The robot's side is closed by two thin plastic panels, one above the other. Kicks, and palms on the stop button, push them in. I need a support behind them, at two places on each side.

Positions are from the robot's middle and from the floor. The chassis plate's underside is at 216 and its edge at 229.5 out; it has two tapped M4 holes, 217 out and 18 apart along the robot. The upper panel's inner face is at 233, from 108.5 to 184.5 high. The lower panel ends at 107.5, and its inner face there is also at about 233, leaning 3.3° inward below.

Take 100 N inward at the lower panel's top edge. The support should not press on the panels when nobody pushes. 800 a year, in a dry place.

Only the chassis plate can carry this, so the stay hangs from it: an angle of 3 mm sheet, 34 wide, laser-cut and folded once.

The upright leg hangs right below the plate's edge. Its face is at 231, 2 mm behind the upper panel. It ends at 101, so it backs the upper panel over its full height and the top 6.5 mm of the lower one.

The lower panel leans in, so the gap at the stay's foot is 1.6 mm. A fold half a degree too open moves the foot out by 1 mm, and 0.6 mm is left. With the face only half a millimetre behind the upper panel, the foot would have 0.1 mm, and such a fold would press it on the lower panel all the time. The price is that a push moves the panels in by about 2 mm before the stay takes it.

The weakest section is across the two screw holes in the short leg. There 100 N × 110 mm = 11 N m acts on 25 × 3 mm, which gives 293 MPa. S235 would yield, so the sheet is S355.

It is symmetrical, so one piece serves all four places. Tumbling takes off the sharp edges, and zinc is enough indoors.

The model, in CadQuery:

```python
"""Panel stay. x is out from the robot's middle and z up from the floor; y is from the stay's own middle."""

import cadquery as cq

STAY_GAP = 2  # between the stay and the upper panel; a fold half a degree open takes 1 at the foot
PANEL_X = 233
PLATE_Z = 216
BRACKET_T = 3
BRACKET_SCREWS = [(217, -9), (217, 9)]
STAY_Z = 101
CLEAR = {3: 3.4, 4: 4.5, 5: 5.5, 6: 6.6, 8: 9}  # ISO 273 medium


def hanger(face, bottom):
    """An angle that hangs from the chassis plate."""
    t = r = BRACKET_T  # r is the inside radius of the bend
    end = PANEL_X - 28
    return (
        cq.Workplane("XZ")
        .moveTo(face, bottom)
        .lineTo(face, PLATE_Z - t - r)
        .tangentArcPoint((face - t - r, PLATE_Z), relative=False)
        .lineTo(end, PLATE_Z)
        .lineTo(end, PLATE_Z - t)
        .lineTo(face - t - r, PLATE_Z - t)
        .tangentArcPoint((face - t, PLATE_Z - t - r), relative=False)
        .lineTo(face - t, bottom)
        .close()
        .extrude(17, both=True)
        .copyWorkplane(cq.Workplane("XY", origin=(0, 0, PLATE_Z)))
        .pushPoints(BRACKET_SCREWS)
        .hole(CLEAR[4], BRACKET_T)
    )


stay = hanger(PANEL_X - STAY_GAP, STAY_Z)

result = stay
```
